One end of a small coil-over damper on a tracked vehicle needs a fixed point, standing out from the side frame.

Requirements:
- The frame is 8 mm plate with a 16.2 mm hole at this point. The post stays on it for good.
- The damper's eye is 16 mm wide with a 10 mm bore. Its middle lies 82 mm out from the frame's face, and it must rock freely by some degrees.
- The spring pushes across the post with up to 1,050 N, at full wheel lift.
- A mechanic takes the damper off outward, in the yard, with simple tools.
- Wet mud and grit.
- 600 pieces a year.

A push of 1,050 N at 82 mm gives 86 N m at the frame. On a 22 mm round that is 82 MPa, comfortable for S355, which also welds without preheating. Bright bar of that size needs turning only at its two ends.

The inner end is a 16 mm spigot, 5 mm long. It stops 3 mm short of the frame's back, which leaves a pocket for a plug weld; a fillet goes round the front.

The outer end is a 9.92 mm pin for the eye. Its shoulder, 73.8 mm from the frame, puts the eye's middle at 82. The seat is 16.4 mm long, so the eye has 0.2 mm on each side. The pin's root sees 1,050 x 8.2 mm = 8.6 N m, or 90 MPa, the highest stress in the piece.

Beyond the seat is a groove, 8 mm in diameter and 1.1 wide, for a push-on clip.

The model, in CadQuery:

```python
"""Spring post."""

import cadquery as cq

HULL_X = 300
SPIGOT_D = 16
FRAME_T = 8
FRAME_X = HULL_X + FRAME_T
END_PLAY = 0.2
SHORT_UNIT_X = 390
EYE_PIN_D = 10
EYE_W = 16
EYE_GROOVE = (8, 1.1)
POST_D = 22
EYE_SEAT, POST_L = EYE_W + 2 * END_PLAY, SHORT_UNIT_X - EYE_W / 2 - END_PLAY - FRAME_X

start, edge = 3 - FRAME_T, 0.5
spigot_r, post_r = SPIGOT_D / 2, POST_D / 2

# The pin for a damper's eye and its clip, beyond the post's shoulder
pin_r, groove = (EYE_PIN_D - 0.08) / 2, POST_L + EYE_SEAT
groove_r, groove_end = EYE_GROOVE[0] / 2, groove + EYE_GROOVE[1]
end = groove + 4

# The half section, with its outer edges chamfered
result = (
    cq.Workplane("XZ")
    .polyline([
        (0, start),
        (spigot_r - edge, start),
        (spigot_r, start + edge),
        (spigot_r, 0),
        (post_r - edge, 0),
        (post_r, edge),
        (post_r, POST_L - edge),
        (post_r - edge, POST_L),
        (pin_r, POST_L),
        (pin_r, groove),
        (groove_r, groove),
        (groove_r, groove_end),
        (pin_r, groove_end),
        (pin_r, end - edge),
        (pin_r - edge, end),
        (0, end),
    ])
    .close()
    .revolve(360, (0, 0), (0, 1))
)
```
